Left half of the box that joins a toy robot's legs. Datum: hip axis at mid-plane; x left, y rearward, z up, in mm.

- Right half meets it at x = 0; three 2.3 x 7 screws come from there at (y, z) = (-22.5, 18.5), (14.5, 18.5), (-25.5, -1).
- Thigh: 14 mm journal on the hip axis; its faces leave x = 10.95 to 13.6. The inner face is that of a lever screwed to the journal: 16.4 mm round, with an arm that reaches 16.2 mm up from the axis. With its screw heads it takes x = 4 to 10.95, and it swings 14° to either side.
- Link pin: 5 mm dowel through both halves at (-12.95, 1.13). A link loads it with 370 N at x = 27.8.
- Neck shaft on the z axis: 7.2 mm up to z = 22.5, then 9.0, growing to 9.9 at z = 59. Its rocker, 10.6 mm long each way, sweeps 20° to either side at z = 12.6, hub top at 18.9. A spring pulls its tail forward with about 3 N and hooks on at (0, -22.5, 10).
- Torso: 4.6 mm pegs along y at (19, 25) and (0, -15) in x, z; gaps of 2 mm from y = -19 and -11.
- Room: y = -32 to 20.
- 100,000 a year.

The link pin sets the strength. Its load hangs outside the box, so with bearings centred at x = ±9.75 this side carries 370 x 37.55/19.5 = 710 N. I give the 5.1 mm bore 7.5 mm of length, which brings the pressure to 19 MPa, fair for ABS.

The box is moulded with 1.6 mm walls and drawn from the mid-plane. Its side plate is 2.4 mm thick, which fills the gap between the thigh's faces with little play and holds a 14.2 mm hip bore.

The spring would lean the neck shaft if only the top wall held it. Half a sleeve, 14 mm high, therefore stands on that wall and makes a second bearing. A small cheek reaches past the seam and holds the shaft against the spring while the box is open.

The spring's peg crosses the mid-plane. So do the screw bosses, by 1 mm, to locate the right half. Two ears reach the torso's pegs, where the torso's screws can clamp them.

The model, in CadQuery:

```python
"""Left pelvis."""

import math
import cadquery as cq

OUT = (1, 0, 0)
IN = (-1, 0, 0)
REAR = (0, 1, 0)
UP = (0, 0, 1)
THIN_WALL = 1.6  # floors, seats and ribs
DRAFT = 0.7
PIN_DRAFT = 0.55
CORNER_R = 0.8
RUNNING = 0.2  # play of a moulded journal, which runs greased
PILOT_D, BOSS_D, NEST = 1.9, 5.0, 1.0
LEAN = 5  # the torso leans forward about the hips
LUG = 2
TORSO_JOINT_Y = -19
WAIST_SCREW = (19, 25)
CROTCH_SCREW = (0, -15)
CROTCH_JOINT_Y = -11
EAR_PEG_D = 4.6  # the pelvis is laid on three pegs of the rear shell
LINK_SPACING = 13  # the levelling link stands so far in front of hip and knee
PIN_D = 5
PIN_PLAY = 0.1
HIP_JOURNAL_D = 14
PELVIS_X, PELVIS_PLATE = 13.5, 2.4
PELVIS = ((-13, -4.5, 6), (12, -4.5, 6), (14.5, 18, 4.5), (-23, 18, 4.5), (-25.5, -1, 4.5))
PELVIS_TOP, PELVIS_BEARING, PELVIS_GUIDE, GUIDE_DROP = 22.5, 3.3, 3, 1.4
NECK_SLEEVE, NECK_SLEEVE_BORE = 14, 9.2  # stands on the pelvis, round the neck lever's shank
PELVIS_SCREWS = ((-22.5, 18.5), (14.5, 18.5), (-25.5, -1))
SPRING_PEG_Y = -22.5
SPRING_PEG_Z = 10
NECK_LEVER_D = 7.2


def tan(degrees):
    return math.tan(math.radians(degrees))


def polar(radius, degrees):
    return radius * math.cos(math.radians(degrees)), radius * math.sin(math.radians(degrees))


def grown(circles, by):
    return [(u, v, r + by) for u, v, r in circles]


def corners(width, height, radius, u=0.0, v=0.0):
    """The circles of a rounded rectangle."""
    a, b = width / 2 - radius, height / 2 - radius
    return [(u - a, v - b, radius), (u + a, v - b, radius), (u + a, v + b, radius), (u - a, v + b, radius)]


def band(workplane, circles):
    """The closed line that a band takes round the circles, counter-clockwise."""
    normals = []
    for (u0, v0, r0), (u1, v1, r1) in zip(circles, [*circles[1:], circles[0]]):
        normals.append(math.atan2(v1 - v0, u1 - u0) - math.acos((r0 - r1) / math.hypot(u1 - u0, v1 - v0)))

    def on(c, a):
        return c[0] + c[2] * math.cos(a), c[1] + c[2] * math.sin(a)

    line = workplane.moveTo(*on(circles[0], normals[-1]))
    for k, circle in enumerate(circles):
        start, end = normals[k - 1], normals[k]
        sweep = (end - start) % math.tau
        line = line.threePointArc(on(circle, start + sweep / 2), on(circle, end))
        line = line.lineTo(*on(circles[(k + 1) % len(circles)], end))
    return line.close()


def prism(x, circles, length, draft=DRAFT):
    """That outline, extruded along X. It narrows by the draft, or widens if this is negative."""
    near = band(cq.Workplane("YZ", origin=(x, 0, 0)), circles)
    far = band(cq.Workplane("YZ", origin=(x + length, 0, 0)), grown(circles, -abs(length) * tan(draft)))
    return cq.Workplane(obj=cq.Solid.makeLoft([near.val(), far.val()], True))


def turned(at, way, points):
    """A half section (radius, height), revolved about the way from a point."""
    way = cq.Vector(*way)
    across = way.cross(cq.Vector(0.3, 0.5, 0.8)).normalized()
    plane = cq.Plane(origin=at, xDir=across, normal=across.cross(way))
    return cq.Workplane(plane).polyline(points).close().revolve(360, (0, 0, 0), (0, 1, 0))


def peg(at, way, d, length, draft=DRAFT):
    return turned(at, way, [(0, 0), (d / 2, 0), (d / 2 - length * tan(draft), length), (0, length)])


def bore(at, way, d, depth, lead=0.3, draft=0.0):
    """A hole with a lead-in."""
    return turned(at, way, [(0, -0.5), (d / 2 + lead, -0.5), (d / 2 + lead, 0), (d / 2, lead), (d / 2 - depth * tan(draft), depth), (0, depth)])


def boss(at, way, length, d=BOSS_D):
    """A screw boss, from its tip back to its wall."""
    return turned(at, way, [(0, 0), (d / 2 - 0.3, 0), (d / 2, 0.3), (d / 2 + length * tan(DRAFT), length), (0, length)])


def pilot(at, way, depth):
    return bore(at, way, PILOT_D, depth, 0.3, PIN_DRAFT)


LINK_PIN_AT = polar(LINK_SPACING, 180 - LEAN)


def neck_sleeve():
    """Half the upper bearing of the neck lever, which is the brief's neck shaft. It holds the lever upright against its spring."""
    r = NECK_SLEEVE_BORE / 2 + THIN_WALL
    sleeve = turned((0, 0, PELVIS_TOP), UP, [(0, -0.5), (r, -0.5), (r + NECK_SLEEVE * tan(DRAFT), NECK_SLEEVE - 0.1), (0, NECK_SLEEVE + 0.1)])
    return sleeve.intersect(cq.Workplane("XY").box(150, 300, 300, centered=(False, True, True)))


def pelvis_notches():
    """On the seam: the neck lever's two bearings, with the seat for its shoulder between them, and the eye for the lowest screw of the torso."""
    low, r, top = (NECK_LEVER_D + RUNNING) / 2, NECK_SLEEVE_BORE / 2, NECK_SLEEVE + 1
    return [turned((0, 0, PELVIS_TOP), UP, [(0, -PELVIS_BEARING - 1), (low, -PELVIS_BEARING - 1), (low, -0.02), (r, 0), (r + top * tan(DRAFT), top), (0, top)]),
            peg((0, CROTCH_JOINT_Y - 1, CROTCH_SCREW[1]), REAR, EAR_PEG_D + 0.2, LUG + 2, 0)]


def pelvis_guide():
    """A cheek of the left half reaches past the seam. It holds the neck lever against its spring while the pelvis is open."""
    height = PELVIS_BEARING - GUIDE_DROP
    return prism(1, corners(THIN_WALL, height, 0.3, -(NECK_LEVER_D + RUNNING + THIN_WALL) / 2 - 0.02, PELVIS_TOP - GUIDE_DROP - height / 2 + 0.1), -(PELVIS_GUIDE + 1))


inner = PELVIS_X - PELVIS_PLATE
waist_x, waist_z = WAIST_SCREW
crotch_z = CROTCH_SCREW[1]

cavity = prism(-1, grown(PELVIS, -THIN_WALL), inner + 1).faces(">X").edges().fillet(CORNER_R)
pelvis = (
    prism(0, PELVIS, PELVIS_X)
    .cut(cavity)
    .union(prism(0, corners(NECK_LEVER_D + 3.4, PELVIS_BEARING - 0.8, 0.4, 0, PELVIS_TOP - PELVIS_BEARING / 2 - 0.3), inner + 0.5, -DRAFT))
    .union(neck_sleeve())
    .union(peg((6, *LINK_PIN_AT), OUT, PIN_D + 3.2, inner - 5.5, -DRAFT))
)

# ears that the torso's screws clamp
ear_eye = band(
    cq.Workplane("XZ", origin=(0, TORSO_JOINT_Y - 1, 0)),
    [(waist_x, waist_z, EAR_PEG_D / 2 + 0.08), (waist_x + 5, waist_z, EAR_PEG_D / 2 + 0.18)],
).extrude(-(LUG + 2))
pelvis = (
    pelvis
    .union(prism(0, corners(LUG + 0.34, 8.2, 0.6, TORSO_JOINT_Y + LUG / 2, waist_z + 0.3), waist_x + 3, PIN_DRAFT))
    .union(prism(0, corners(LUG + 0.04, 9.4, 0.4, CROTCH_JOINT_Y + LUG / 2, crotch_z + 0.7), 4.2, PIN_DRAFT))
    .cut(ear_eye)
)

spring_peg = (inner + 0.5, SPRING_PEG_Y, SPRING_PEG_Z)
pelvis = (
    pelvis
    .union(peg(spring_peg, IN, 4.2, inner - 0.7))
    .union(peg(spring_peg, IN, 2.6, inner + 1.65))
    .union(pelvis_guide())
    .union(peg((0, *PELVIS_SCREWS[-1]), OUT, BOSS_D + 1.4, inner + 0.5, -DRAFT))
)
for y, z in PELVIS_SCREWS:
    pelvis = pelvis.union(boss((-NEST, y, z), OUT, inner + NEST + 0.5))
for y, z in PELVIS_SCREWS:
    pelvis = pelvis.cut(pilot((-NEST, y, z), OUT, inner))

pelvis = pelvis.cut(bore((PELVIS_X, 0, 0), IN, HIP_JOURNAL_D + RUNNING, PELVIS_PLATE + 1))
for x, toward in ((6, OUT), (PELVIS_X, IN)):
    pelvis = pelvis.cut(bore((x, *LINK_PIN_AT), toward, PIN_D + PIN_PLAY, 5, 0.4))
for notch in pelvis_notches():
    pelvis = pelvis.cut(notch)

result = pelvis
```
